If the lift of a robot overruns downward, a steel nut 45 mm across on top of its shaft comes down on a fixed cap, and this part cushions it: 21.3 kg at up to 2.15 m/s, or 49 J, and some 41 J more from the lift's screw nut, pulleys, belt and motor, which turn with it (about 0.00028 kg m² at the nut's 540 rad/s) and must stop with it, so 90 J in all. The cap's flat top has a neck 32 mm across and 3 mm high round the shaft, a foam ring of 55 mm inside diameter round that, and a 4 mm drain hole 25.3 mm from the axis, to which oily drips from the neck must find their way. At the lowest working position the nut is 10.5 mm above the flat; 400 a year.

Height comes first: 10 mm of rubber leaves half a millimetre under the nut at the bottom of its normal travel, so it is never touched in work and yet is as thick as the space allows. That holds only if the sheet is measured and none over 10.3 mm is used, for 10 mm rubber sheet commonly varies by more than half a millimetre. The ring has a 33 mm bore to slip over the neck and is 46 mm outside, a little more than the nut.

A closed ring would dam the drips round the neck, so a gap 6 mm wide is cut through it and set toward the drain hole, which lies just outside the ring. Nitrile of 90 Shore A withstands the grease. A water jet cuts ring and gap from sheet, as a steel-rule die would leave hollow edges in rubber so hard and thick, on a wall only 6.5 mm wide; the ring is glued down. If it yields 5 mm, of the 7 mm it has before the nut strikes the neck, 90 J means a mean 18 kN, about 27 MPa on the rubber, which may split it. Pressed slowly to half its height, such rubber resists with only about a third of that, so it may also yield further and let the nut strike the neck; that hit has to be tested, at the full 90 J.

CAD program (build123d, mm):

```python
"""Drop buffer."""

from build123d import *

DROP_BUFFER_D, DROP_BUFFER_BORE, DROP_BUFFER_T, DROP_BUFFER_GAP = 46, 33, 10, 6  # what the stop nut lands on; it is open toward the drain
ON_FLOOR = (Align.CENTER, Align.CENTER, Align.MIN)


def rod(d, z0, z1, spots=((0, 0),), mode=Mode.ADD):
    with Locations(*[(x, y, z0) for x, y in spots]):
        Cylinder(d / 2, z1 - z0, align=ON_FLOOR, mode=mode)


def bore(d, z0, z1, spots=((0, 0),)):
    rod(d, z0, z1, spots, Mode.SUBTRACT)


def make_ring(inner, outer, height):
    with BuildPart() as ring:
        rod(outer, 0, height)
        bore(inner, 0, height)
    return ring.part


with BuildPart() as buffer:
    add(make_ring(DROP_BUFFER_BORE, DROP_BUFFER_D, DROP_BUFFER_T))
    Box(DROP_BUFFER_GAP, DROP_BUFFER_D, DROP_BUFFER_T, align=(Align.CENTER, Align.MIN, Align.MIN), mode=Mode.SUBTRACT)

result = buffer.part
```
